Damp ground meal, about 25% moisture, falls into an open box above an extruder's screw and has to slide into a smaller inlet without lodging at the front. The inlet is 36 mm wide, in a flat on top of the barrel. Take the middle of the inlet's front edge as datum. The box's front wall has its inner face 27 mm ahead, its side walls have theirs 45 mm to each side, and all rise 95 mm above the flat. Sloping plates on the left and right start at the inlet's side edges and rise to the side walls at the same angle as this piece, meeting it at the corners. The load is a hand pushing meal down. We need 100 a year, one for each machine.

Damp meal clings to shallow slopes, so I choose 60 degrees. Up to the front wall that takes about 45 mm of height, just under half of what the box has. At 45 degrees the plate would be shorter, but the meal would be more likely to stay on it.

The piece is a flat trapezium, 36 mm wide at the inlet and 86.5 mm at the top, 50.5 mm long up the slope. It widens by 25.3 mm on each side while it runs 25.3 mm forward, so its edges meet the neighbouring plates along the corners. Both figures are 1.7 mm less than the 27 mm available, which is the room that the sheet's own thickness takes at this slope.

It is 2 mm DC01 sheet, laser cut with four straight edges and no folds. Welds to the front wall, the barrel and the side slopes carry it, and close the seams against meal.

Under an open top, the funnel would lead the hand that pushes meal to the running screw, which lies 25 mm below the flat and only 120 mm below the box's top. So I ask the designer of the box's side walls for two fixed bars of 6 mm round steel across the open part of the top, which runs 50 mm back from the front wall to the spout that brings the meal. Evenly spaced, they leave three gaps of (50 - 2 x 6) / 3 = 12.7 mm; the widest slot that ISO 13857 allows at 120 mm is 20 mm. They are welded onto the walls' top edges, not between the walls, which keeps the full 120 mm, and only after the funnel's seams, which they would obstruct. Lodged meal is pushed down with a stick between them, with the engine stopped. This piece ends about 50 mm below the bars, so its shape doesn't depend on them, but the machine must not run without them.

The model, in CadQuery:

```python
"""Funnel front, drawn lying flat: x runs across, y up the slope, and the meal slides on the face at z = 0.

The origin is the middle of that face's lower edge; in place it lies 1 mm above the middle of the inlet's front edge.
"""

from math import cos, radians, sin
import cadquery as cq

SHEET = 2
THROAT_T = 3
THROAT_W = 96
INLET_W = 36
FUNNEL_SLOPE = 60
FUNNEL_RUN = (THROAT_W - INLET_W) / 2 - THROAT_T
FUNNEL_FLARE = FUNNEL_RUN - SHEET * sin(radians(FUNNEL_SLOPE))
FUNNEL_L = FUNNEL_FLARE / cos(radians(FUNNEL_SLOPE))

width = INLET_W
left = FUNNEL_FLARE
right = FUNNEL_FLARE

result = (
    cq.Workplane("XY")
    .polyline([
        (-width / 2, 0),
        (width / 2, 0),
        (width / 2 + right, FUNNEL_L),
        (-width / 2 - left, FUNNEL_L),
    ])
    .close()
    .extrude(SHEET)
)
```
